Under each wing of a drone hangs a boom with two lift rotors. The rib above that boom must take its two bolts and pass the load to the wing.

In mm, x forward from the root's leading edge, z up from the chord line; the rib is centred at y 693:
- NACA 4414, chord 397, nose at x -41, inside 0.7 skins. Glass tape laps their seam there, so the rib stops 12 behind the nose.
- Metal bushes 12.9 across stand upright at x -105 and -340. One rotor alone can put 717 N on the front one and 614 N on the rear one.
- A joiner sleeve, 43 across, passes at (-150, 14).
- The main spar is at x -200: a 3 web, with 12 wide caps, 4 deep above and 2 below. The rear spar's face is at x -349.
- The boom's connector enters from below at x -258. Its body is 42 long, its ears 62. On the ears lies a plywood saddle, 9 thick, which holds the connector; it is bonded to the rib on both sides of the notch and ties it together there.
- Two small leads pass near (-319, 13).
- 60 a year.

The bushes set the thickness. A 13 mm hole down through the rib's edge needs wood on both sides, so I take 18 mm plywood, which leaves 2.5 mm each way. Glue does the rest: the rear bush has about 28 mm of depth, and 614 / (π x 12.9 x 28) = 0.54 MPa.

At that thickness the rib is routed, and the two bolt holes are drilled afterwards from its edge. The cutter can't make sharp inside corners, so the notches for the spar's caps are wider by its radius on each side.

The rib drops over the spar from above, through a notch open at the bottom. A stepped notch takes the connector, 66 mm wide at its ears and saddle and 46 mm above them, and leaves 22 mm of wood over it at the front and 17 mm at the rear. The sleeve gets a 43.15 mm hole and the leads a 12 mm one. There is also a 22 mm hole near the nose.

CAD program (build123d, mm):

```python
"""Boom rib, drawn lying flat: x runs forward from the root's leading edge, y up from the chord line, and z = 0 is the middle of its thickness."""

import functools
import math
from build123d import *

BOND = 0.12
TAPE_ROOM = 12
WING_WALL = 0.7
PLY = 4
THIN_PLY = 3
FIRE_PLY = 9
BOOM_RIB = 18
PLUG = (42, 20, 24)
PLUG_EARS = (62, 10, 2)
PLUG_SEAT = 4.85
ROOT_Y = 213
ROOT_CHORD = 438
TIP_CHORD = 302
TIP_Y = 1806
WING_FOIL = (0.14, 0.04)
CAMBER_AT = 0.4
EDGE = 0.9
SPAR_AT = 0.4
CAP = (12, 2)
REAR_SPAR_X = -350.7
SPAR_TENON = 30
ROUTED_R = 2.05
ROOT_RIB_Y = 216
INNER_RIB_Y = 450
WING_RIBS = (1075, 1360, 1775)
UPPER_CAPS = 2
CORE, CORE_GAP, CORE_NOSE, RIB_FOOT = 3, 0.6, {1: 0.12, -1: 0.15}, 50  # rigid PET foam, 150 kg/m3, from that share of the chord to the rear spar
JOINER_AT = (-150, 14)
SLEEVE_D = 43
SPIGOTS = [(-55, 8), (-303, 13)]
SPIGOT_D = 19.05
SPIGOT_END_D = 18
ROOT_PLUG_AT = (-240, 14)
BOOM_PLUG_X = -258
PLUG_NOTCH = (46, 18)
BOOM_BOLTS = (-105, -340)
BUSH_HOLE = 13
BOOM_Y = 693


def spread(a, b, count):
    return [a + (b - a) * k / (count - 1) for k in range(count)]


def curve(poles):
    """The fair curve that touches the middle of each side of a polygon."""
    return Edge.make_bspline(poles, [0, 0, *range(len(poles) - 1), *[len(poles) - 2] * 2], 2)


def crossing(poles, axis, value):
    """The first point of that curve whose X, Y or Z has the value."""
    ends = [poles[0], *((a + b) / 2 for a, b in zip(poles[1:-2], poles[2:-1])), poles[-1]]
    for a, p, b in zip(ends, poles[1:], ends[1:]):
        u, v, w = (getattr(q, axis) - value for q in (a, p, b))
        if u * w <= 0:
            t, step = 0.5, 0.25
            for _ in range(20):
                t += math.copysign(step, u * (u * (1 - t) ** 2 + 2 * v * t * (1 - t) + w * t * t))
                step /= 2
            return a * (1 - t) ** 2 + p * (2 * t * (1 - t)) + b * t * t


def moved_in(poles, axis, depth):
    """The polygon with each side moved inward by depth(corner, normal)."""
    normals = [Vector(axis).cross(b - a).normalized() for a, b in zip(poles, poles[1:])]
    return [p + (m * depth(k, m) + n * depth(k, n)) / (1 + m.dot(n)) for k, (p, m, n) in enumerate(zip(poles, [normals[0], *normals], [*normals, normals[-1]]))]


def foil(aft, chord, side, shape):
    """Height of a NACA four-digit section above (side 1) or below (side -1) its chord."""
    s, (thickness, camber) = aft / chord, shape
    half = 5 * thickness * (0.2969 * s ** 0.5 - 0.126 * s - 0.3516 * s ** 2 + 0.2843 * s ** 3 - 0.1036 * s ** 4)
    mean = camber * (1 - ((s - CAMBER_AT) / (CAMBER_AT if s < CAMBER_AT else 1 - CAMBER_AT)) ** 2)
    return chord * (half + side * mean) + EDGE * s


def strip(upper, lower):
    """The face between two curves, each given by points."""
    return Face(Wire([Edge.make_spline([Vector(p) for p in lower]), Edge.make_line(lower[-1], upper[-1]), Edge.make_spline([Vector(p) for p in upper[::-1]]), Edge.make_line(upper[0], lower[0])]))


def foil_lines(nose, chord, y, side, shape, inset=0):
    """One face of an aerofoil, from just past the parting at its nose to just past its trailing edge."""
    afts = [chord * (1 - math.cos(k * math.pi / 18)) / 2 for k in range(1, 17)] + [0.995 * chord, chord + 6]
    lip = 0.5 * foil(afts[0], chord, 0, shape)
    poles = [Vector(nose - a, y, side * h) for a, h in ((-0.1, -lip - 2), (0, -lip), (0, lip), *((a, foil(a, chord, side, shape)) for a in afts))]
    return moved_in(poles, (0, -side, 0), lambda k, n: inset)


def chord_at(y):
    return ROOT_CHORD + (TIP_CHORD - ROOT_CHORD) * (y - ROOT_Y) / (TIP_Y - ROOT_Y)


def wing_lines(y, side, inset=0):
    return foil_lines(chord_at(y) - ROOT_CHORD, chord_at(y), y, side, WING_FOIL, inset)


def height(lines, x, y, side, inset=0):
    return crossing(lines(y, side, inset), "X", x).Z


def skin_spot(lines, x, y, side, inset=0):
    """The tangent plane of a wing or tail skin, z outward."""
    at = lambda dx, dy: Vector(x + dx, y + dy, height(lines, x + dx, y + dy, side, inset))
    return Plane(at(0, 0), x_dir=at(1, 0) - at(-1, 0), z_dir=(at(1, 0) - at(-1, 0)).cross(at(0, 1) - at(0, -1)) * side).location


def foil_face(lines, y, inset=0, rear=None, front=None):
    """An aerofoil section lying flat, cut off square at rear and front."""
    upper, lower = ([(p.X, p.Z) for p in lines(y, side, inset)[2:-3 if inset else -1]] for side in (1, -1))
    face = Face(Wire([curve(upper[::-1] + lower), Edge.make_line(lower[-1], upper[-1])]))
    for x, keep in ((rear, Keep.TOP), (front, Keep.BOTTOM)):
        face = face if x is None else face.split(Plane.YZ.offset(x), keep)
    return face


def centred(thick):
    """The sketch plane of a plate whose middle lies at z = 0."""
    return Plane.XY.offset(-thick / 2)


def spar_x(y):
    return chord_at(y) * (1 - SPAR_AT) - ROOT_CHORD


def cap_z(y, side, layers=0):
    """The face of a spar cap that lies against the skin, or of what lies under so many strips."""
    return side * (min(side * height(wing_lines, spar_x(y) + dx, y, side, WING_WALL + BOND) for dx in (-CAP[0] / 2, CAP[0] / 2)) - layers * (CAP[1] + 0.06))


def core_edges(cell, y, side):
    """The rear and the front edge of a core ahead of the main spar (cell 1) or behind it."""
    by_cap = spar_x(y) + cell * (CAP[0] / 2 + CORE_GAP)
    return (by_cap, chord_at(y) * (1 - CORE_NOSE[side]) - ROOT_CHORD) if cell > 0 else (REAR_SPAR_X + THIN_PLY / 2 + CORE_GAP, by_cap)


def core_spot(x, y, side, depth=0):
    """So deep in a core, from the face that is bonded to the skin."""
    return (skin_spot(wing_lines, x, y, side, WING_WALL + BOND) * Pos(0, 0, -depth)).position


@functools.cache
def lower_core_plane(cell, bays):
    """The lower cores are flat, and lie on the highest point of their skin. x and y are nearly the wing's."""
    root, tip = ([core_spot(x, y, -1) for x in spread(*core_edges(cell, y, -1), 9)] for y in bays)
    chord = root[-1] - root[0] + tip[-1] - tip[0]
    plane = Plane(Vector(), x_dir=chord, z_dir=chord.cross(tip[0] + tip[-1] - root[0] - root[-1]))
    return plane.offset(max(plane.to_local_coords(p).Z for p in root + tip) + CORE / 2)


SPAR_START = ROOT_RIB_Y + PLY / 2 + 0.15
SPAR_WAY = Vector(spar_x(TIP_Y) - spar_x(ROOT_Y), TIP_Y - ROOT_Y).normalized()
CAPS = {1: UPPER_CAPS, -1: 1}
INNER_BAYS, OUTER_BAYS = (SPAR_START, BOOM_Y - BOOM_RIB / 2 - 0.15), (BOOM_Y + BOOM_RIB / 2 + 0.15, WING_RIBS[2] - THIN_PLY / 2 - 0.15)
BOOM_PLUG_Z = round(height(wing_lines, BOOM_PLUG_X, BOOM_Y, -1), 1)


def drill(places, d, reach=8, seam=40):
    """Cuts holes along the z of their places."""
    with Locations(*places):
        Cylinder(d / 2, 2 * reach, rotation=(0, 0, seam), mode=Mode.SUBTRACT)


def round_holes(spots, d):
    with Locations(*spots):
        Circle(d / 2, mode=Mode.SUBTRACT)


def windows(spots, long, wide, radius=0):
    with Locations(*spots):
        RectangleRounded(long, wide, radius, mode=Mode.SUBTRACT) if radius else Rectangle(long, wide, mode=Mode.SUBTRACT)


def plug_window():
    """Cuts a root rib for the ears of its connector."""
    return RectangleRounded(PLUG_EARS[0] + 2, PLUG[1] + 2, 6, mode=Mode.SUBTRACT)


def core_notch(cell, y, side, thick):
    """What a rib gives up to a core; it opens toward the spar cap and the rear end."""
    rear, front = core_edges(cell, y, side)
    xs = spread(rear - 3, front + (CORE_GAP if cell > 0 else 3), 9)
    if side > 0:
        edge = [(x, height(wing_lines, x, y + thick / 2, 1, WING_WALL + BOND + CORE + 0.08)) for x in xs]
    else:
        plane = lower_core_plane(cell, INNER_BAYS if y < BOOM_Y else OUTER_BAYS).offset(CORE / 2 + 0.08)
        edge = [(x, plane.intersect(Axis((x, y, 0), (0, 0, 1))).Z) for x in (xs[0], xs[-1])]
    return strip(*([[(x, side * 60) for x in (xs[0], xs[-1])], edge][::side]))


y = BOOM_Y
thick = BOOM_RIB

x, nose, root, inner = spar_x(y), chord_at(y) - ROOT_CHORD, y == ROOT_RIB_Y, y <= INNER_RIB_Y
skew = thick * abs(SPAR_WAY.X) + 0.25
middle = lambda at: sum(height(wing_lines, at, y, side) for side in (1, -1)) / 2
ends = (-405, None) if root else (REAR_SPAR_X + THIN_PLY / 2 + 0.1, nose - TAPE_ROOM)
with BuildPart() as rib:
    with BuildSketch(centred(thick)):
        add(foil_face(wing_lines, y + thick / 2, WING_WALL + BOND, *ends))
        if not root:
            corner = ROUTED_R if y == BOOM_Y else 0  # the thick rib is routed, and its notches are wider by the cutter's round
            windows([(x, middle(x) - 30)], THIN_PLY + skew, 60.1 + 2 * corner, corner)
            windows([(x, cap_z(y + thick / 2, side, layers) + side * 4.95) for side, layers in CAPS.items()], CAP[0] + skew + 2 * corner, 10, corner)
        else:
            windows([(x, middle(x))], THIN_PLY + skew, SPAR_TENON + 0.2)
        if y not in (ROOT_RIB_Y, BOOM_Y, WING_RIBS[2]):
            for cell in (1, -1):
                for side in (1, -1):
                    add(core_notch(cell, y, side, thick), mode=Mode.SUBTRACT)
        if y == INNER_RIB_Y:  # a foot under the sleeve reaches through the core
            with BuildSketch(mode=Mode.PRIVATE) as foot:
                add(foil_face(wing_lines, y + thick / 2, WING_WALL + BOND, JOINER_AT[0] - RIB_FOOT / 2, JOINER_AT[0] + RIB_FOOT / 2))
                windows([(JOINER_AT[0], 50)], 2 * RIB_FOOT, 100)
            add(foot.sketch)
        if y <= BOOM_Y:
            round_holes([JOINER_AT], SLEEVE_D + 0.15)
        if inner:
            round_holes(SPIGOTS, (SPIGOT_D if root else SPIGOT_END_D) + 0.15)
            windows([(-98, 9)], 36, 24, 11)
            with Locations(ROOT_PLUG_AT if root else (-245, 11)):
                plug_window()
        elif y == BOOM_Y:
            windows([(BOOM_PLUG_X, PLUG_NOTCH[1] - 25)], PLUG_NOTCH[0], 50, 2.5)
            windows([(BOOM_PLUG_X, BOOM_PLUG_Z + PLUG_SEAT + FIRE_PLY + corner - 25)], PLUG_EARS[0] + 4, 50, corner)
            round_holes([(-76, 9)], 22)
            round_holes([(-319, 13)], 12)
        else:
            windows([((nose + x) / 2 - 6, middle((nose + x) / 2) - 3)], nose - x - 52, 16, 7)
            windows([(-292, 7.5)], 46, 14, 6)
    extrude(amount=thick)
    if y == BOOM_Y:
        drill([Pos(at, 12, 0) * Rot(90, 0, 0) for at in BOOM_BOLTS], BUSH_HOLE, 40)

result = rib.part
```
